The wiring of a wafer stage sits in a box beside its round body and needs a cover. Positions are from the body's axis, heights from the bench.
- The front panel stands at y = −139, from x −93 to 15 and height 6 to 57. The cover meets its back and follows its outline.
- The round body, radius 93, closes the rear from height 30 up, except at the corner by the bench screw. Box and body move together, up to 5.7 up or down from the heights given here, so the lower edge comes within 0.3 of the bench.
- Three M3 posts end at height 56: (−72.5, −76), (−72.5, −96), (−3, −96.5).
- A bench screw at (−75, −60) must be reached from above, with 7 mm of room round its axis.
- A motor beside the box begins at x = 19.8. Its 2.5 mm lead enters at y −105, height 26, in a rubber grommet for a 4 mm hole.
- The cover must lift off upward with the lead still plugged in.
- No load but handling. 200 a year.

To lift off past a connected lead, the cover has to be open below. It is a top with two sides, laser-cut from 1 mm 5052 and bent twice, with an inside radius of 1. The panel closes the front, and the body the rear from height 30 up, except at the corner by the bench screw. Below the body the rear stays open.

The top lies on the three posts, so its outer face is at 57, level with the panel. Its rear edge is an arc 0.5 clear of the body's rim, and a 7 mm radius is cut away round the bench screw.

In the right side a notch, 3.5 wide, runs from the lower edge up to a 4 mm hole at height 26. The grommet goes up the notch and seats in the hole, which is a little wider and so keeps it there. The left side ends at y = −67, the right one just short of the body. Anodising comes last, after bending.

CAD program (FreeCAD, mm):

```python
"""Box cover. x and y are as in the brief; z = 0 is the cover's lower edge, at height 6."""

import math
import FreeCAD as App
import Part
from FreeCAD import Vector

CLEAR = {2: 2.4, 3: 3.4, 4: 4.5, 5: 5.5, 6: 6.6}
RIM_R = 93
FEET = ((-75, -60), (75, -60), (0, 100))
WORM_Z = 26
TURN_MOTOR = (39.5, 40.5, 9, 10, 3, 4.5, 31, 16.5)  # NEMA 16 face
MOTOR_Y = -100.5
BOX_X, BOX_Y, BOX_REAR, BOX_Z = (-93, 15), -139, -67, (6, 57)
COVER_T, COVER_BEND, COVER_GAP, FOOT_ROOM = 1, 1, 0.5, 7  # bend radius
COVER_SCREWS = ((-72.5, -76), (-72.5, -96), (-3, -96.5))
LEAD_NOTCH_W = 3.5
GROMMET_HOLE = 4


def cover_top():
    """The flat between the two bends."""
    bend = COVER_BEND + COVER_T
    z = BOX_Z[1] - BOX_Z[0] - COVER_T
    rim_r = RIM_R + COVER_GAP
    foot = Vector(FEET[0][0], FEET[0][1], 0)

    # corner where the room for the foot meets the rim
    d = foot.Length
    along = (rim_r ** 2 - FOOT_ROOM ** 2 + d ** 2) / (2 * d)
    across = math.sqrt(rim_r ** 2 - along ** 2)
    ux, uy = foot.x / d, foot.y / d
    corner = Vector(along * ux - across * uy, along * uy + across * ux, z)

    front_left = Vector(BOX_X[0] + bend, BOX_Y, z)
    front_right = Vector(BOX_X[1] - bend, BOX_Y, z)
    rear_right = Vector(BOX_X[1] - bend, COVER_SIDE_ENDS[1], z)
    foot_front = Vector(foot.x, foot.y - FOOT_ROOM, z)
    rear_left = Vector(BOX_X[0] + bend, BOX_REAR, z)
    k = FOOT_ROOM * math.sqrt(0.5)
    wire = Part.Wire([
        Part.LineSegment(front_left, front_right).toShape(),
        Part.LineSegment(front_right, rear_right).toShape(),
        Part.Arc(rear_right, Vector(0, -rim_r, z), corner).toShape(),
        Part.Arc(corner, Vector(foot.x + k, foot.y - k, z), foot_front).toShape(),
        Part.LineSegment(foot_front, rear_left).toShape(),
        Part.LineSegment(rear_left, front_left).toShape(),
    ])
    top = Part.Face(wire).extrude(Vector(0, 0, COVER_T))
    holes = [Part.makeCylinder(CLEAR[3] / 2, COVER_T + 2, Vector(x, y, z - 1)) for x, y in COVER_SCREWS]
    return top.cut(holes)


def cover_side(x, inward, end):
    """One side wall with its bend."""
    def point(across, z):
        return Vector(x + inward * across, BOX_Y, z)

    k = math.sqrt(0.5)
    z = height - bend
    wire = Part.Wire([
        Part.LineSegment(point(0, 0), point(0, z)).toShape(),
        Part.Arc(point(0, z), point(bend - bend * k, z + bend * k), point(bend, height)).toShape(),
        Part.LineSegment(point(bend, height), point(bend, height - COVER_T)).toShape(),
        Part.Arc(point(bend, height - COVER_T), point(bend - COVER_BEND * k, z + COVER_BEND * k), point(COVER_T, z)).toShape(),
        Part.LineSegment(point(COVER_T, z), point(COVER_T, 0)).toShape(),
        Part.LineSegment(point(COVER_T, 0), point(0, 0)).toShape(),
    ])
    return Part.Face(wire).extrude(Vector(0, end - BOX_Y, 0))


COVER_SIDE_ENDS = (BOX_REAR, -math.sqrt((RIM_R + COVER_GAP) ** 2 - (BOX_X[1] - COVER_BEND - COVER_T) ** 2))
LEAD_Y = MOTOR_Y - TURN_MOTOR[2] / 2

height, bend = BOX_Z[1] - BOX_Z[0], COVER_BEND + COVER_T
sides = [cover_side(x, inward, end) for x, inward, end in zip(BOX_X, (1, -1), COVER_SIDE_ENDS)]
cover = cover_top().multiFuse(sides).removeSplitter()

# way for the rotation motor's lead
lead_z = WORM_Z - BOX_Z[0]
notch = Part.makeBox(bend + 1, LEAD_NOTCH_W, lead_z + 1, Vector(BOX_X[1] - bend, LEAD_Y - LEAD_NOTCH_W / 2, -1))
grommet = Part.makeCylinder(GROMMET_HOLE / 2, bend + 1, Vector(BOX_X[1] - bend, LEAD_Y, lead_z), Vector(1, 0, 0))
cover = cover.cut(notch.fuse(grommet)).removeSplitter()

result = cover
Part.show(result)
```
